- Holds a centrifuge rotor down on its spindle; tightened and undone by hand, without a tool.
- Datum, in mm: radius r from the axis, height z above the bench.
- Spindle: stainless, 8 mm thick up to z 114.5, then an M6 right-hand thread from z 116 to 122.3. Above that, a 3.6 mm stem carries a 5 mm ball centred at z 132. The nut must pass over the ball.
- Rotor: aluminium, with a flat face at z 104. Round it a dish rises at 45° from r 29.5.
- The inner tubes, with 13 mm rims, slide out inward at 45°. Their axes pass r 36.7 at z 111.2. They must come out with the nut in place.
- A cover lies above at z 122.6.
- About 2 N m by hand has to give about 1,000 N on the rotor.
- Turns at up to 14,800 rpm, anticlockwise seen from above.
- Autoclaved at 121 °C.
- Quantity: 4,000 a year.

Fingers have to give 2 N m inside a dish, so the nut is a 39 mm knob with six flutes 3 mm deep. At z 110 about 16 mm remain between knob and dish for the fingers. Six equal flutes also keep it balanced.

Only a 16 mm sleeve touches the rotor. Its face of about 121 mm² presses with 1,000 / 121 = 8 MPa, which is mild for aluminium. The knob starts 2 mm higher.

An 8.4 mm bore passes over the spindle's thick part and ends 1 mm above its shoulder, so the nut always pulls on the rotor and never lands on the spindle. Above it, 6 mm of M6 thread engage. With a right-hand thread, a rotor that lags during run-up tightens the nut.

The thread's core is drilled 5.1 mm, and the program draws the hole at that size, ready for the M6 tap. A normal M6 core may be as small as 4.92 mm, 0.08 mm too tight for the spindle's 5 mm ball, and the usual 5 mm drill leaves no clearance either. M6 allows up to 5.15 mm. At 5.1 mm the ball has 0.1 mm to spare. A general tolerance of ±0.1 mm on the ball could use that up, so the spindle's designer is asked to keep the ball between 4.95 and 5 mm.

The crown slopes at 45°, parallel to the inner tubes' path, and clears their rims by about 2.6 mm.

Brass C360 turns cleanly and doesn't seize on a stainless thread. The flutes are milled, and nickel plating protects the brass in the autoclave.

CAD program (build123d, mm):

```python
"""Rotor nut. A fluted hand knob. The drive turns anticlockwise seen from above, so a rotor that lags tightens it."""

from build123d import *

WEB_TOP = 104
KNOB_D, KNOB_LOW, NUT_THREAD, NUT_TOP, SLEEVE_D, NUT_BORE = 39, 106, 115.5, 122, 16, 8.4
NUT_CORE = 5.1  # drilled so and tapped M6; a normal core can jam on the spindle's 5 mm ball
FLUTES, FLUTE_D, FLUTE_R = 6, 12, 22.5
LOW = (Align.CENTER, Align.CENTER, Align.MIN)


def turned(*points):
    """A solid of revolution about z from (radius, height) corners."""
    with BuildPart() as part:
        with BuildSketch(Plane.XZ):
            Polygon(*points, align=None)
        revolve(axis=Axis.Z)
    return part.part


NUT_OUTLINE = ((SLEEVE_D - 1, WEB_TOP), (SLEEVE_D, WEB_TOP + 0.5), (SLEEVE_D, KNOB_LOW), (KNOB_D - 1, KNOB_LOW), (KNOB_D, KNOB_LOW + 0.5))
NUT_CROWN = ((KNOB_D - 2 * (NUT_TOP - NUT_THREAD), NUT_TOP), (KNOB_D, NUT_THREAD))  # sloped, so that the inner tubes pass over it

bore = ((NUT_CORE, NUT_TOP), (NUT_CORE, NUT_THREAD), (NUT_BORE, NUT_THREAD), (NUT_BORE, WEB_TOP))
with BuildPart() as part:
    add(turned(*[(d / 2, z) for d, z in (*NUT_OUTLINE, *NUT_CROWN[::-1], *bore)]))
    with PolarLocations(FLUTE_R, FLUTES):
        Cylinder(FLUTE_D / 2, NUT_TOP, align=LOW, mode=Mode.SUBTRACT)

result = part.part
```
